A padlock on the front of a breaker must hold to steel inside, so that the plastic cover can't be taken off past it. Behind the cover's face, by 86 mm, stands the front of a steel bracket that the part can be joined to. It must come out through a cover slot 15 mm wide and 5 mm high, centred 16 mm below the axis of the crank screw and open at its top to the lug's own slot and the crank port, and meet a sliding lug whose 7.5 mm hole comes to rest in line with that axis, 10 mm ahead of the face, with its underside 13.6 mm below the axis. The padlock has a 7 mm shackle, and people will tug at it. Indoors, 1,000 a year.

The shortest way from the bracket to the lug is a straight tongue: 14 x 4 mm in section and 103 mm long, cut flat from S355. It butts against the bracket's face and is welded there, so no screw can be undone from the front.

In the slot it has half a millimetre beneath it and on either side, and the cover steadies it against a sideways or downward tug. Above it there is only the thin lug. The hole is 96 mm from the weld, so an upward tug of about 140 N would bend the tongue alone for good at its root (37 mm3 x 355 MPa / 96 mm), and a hand can pull harder than that. A strip of the same steel, 10 x 4 mm, therefore lies under the tongue, from 10 mm behind the face to the bracket, and is welded all round to both; it clears the cover's floor by 1 mm. With it the root takes about 430 N (116 mm3 x 355 MPa / 96 mm). The tongue can't be widened instead, since the keys for the bracket's two screws pass through holes in its front, 13 mm to either side of the tongue's middle. Its top lies 0.4 mm under the lug, close enough for one shackle to pass both without a gap to pry in. The 7.5 mm hole is 7 mm from the tip, which leaves 3.25 mm of steel round it, and the tongue stands 17 mm out of the cover. The front corners have 5 mm radii, since hands work beside them. Tongue and strip are tumbled before welding and zinc-plated with the bracket.

The part in FreeCAD (millimetres):

```python
"""Lock hasp. Reaches from the racking screw's bracket out through the port, so that the cover can't be taken off past a padlock.

y runs rearward and z up. The cover's face is at y = -78, and the axis of the racking screw, which the crank turns, at x = 37, z = 62.
"""

import FreeCAD as App
import Part
from FreeCAD import Vector

NOSE = -78
HASP = (44, 48)
HASP_WIDE = 14
HASP_TIP = NOSE - 17
HASP_HOLE = 7.5
SCREW_U = 37
SCREW_BRACKET_FRONT = 8
STRIP_WIDE = 10
STRIP_HIGH = 4
STRIP_FRONT = NOSE + 10

left, right = SCREW_U - HASP_WIDE / 2, SCREW_U + HASP_WIDE / 2
bottom, top = HASP
thickness = top - bottom

hasp = Part.makeBox(HASP_WIDE, SCREW_BRACKET_FRONT - HASP_TIP, thickness, Vector(left, HASP_TIP, bottom))
tip_corners = [
    e for e in hasp.Edges
    if abs(e.BoundBox.ZLength - thickness) < 0.01 and abs(e.CenterOfMass.y - HASP_TIP) < 0.01
]
hasp = hasp.makeFillet(5, tip_corners)

hole = Part.makeCylinder(HASP_HOLE / 2, thickness, Vector(SCREW_U, HASP_TIP + HASP_WIDE / 2, bottom))

# Welded under the tongue, to stiffen its root against an upward tug
strip = Part.makeBox(STRIP_WIDE, SCREW_BRACKET_FRONT - STRIP_FRONT, STRIP_HIGH, Vector(SCREW_U - STRIP_WIDE / 2, STRIP_FRONT, bottom - STRIP_HIGH))

result = hasp.cut(hole).fuse(strip)
Part.show(result)
```
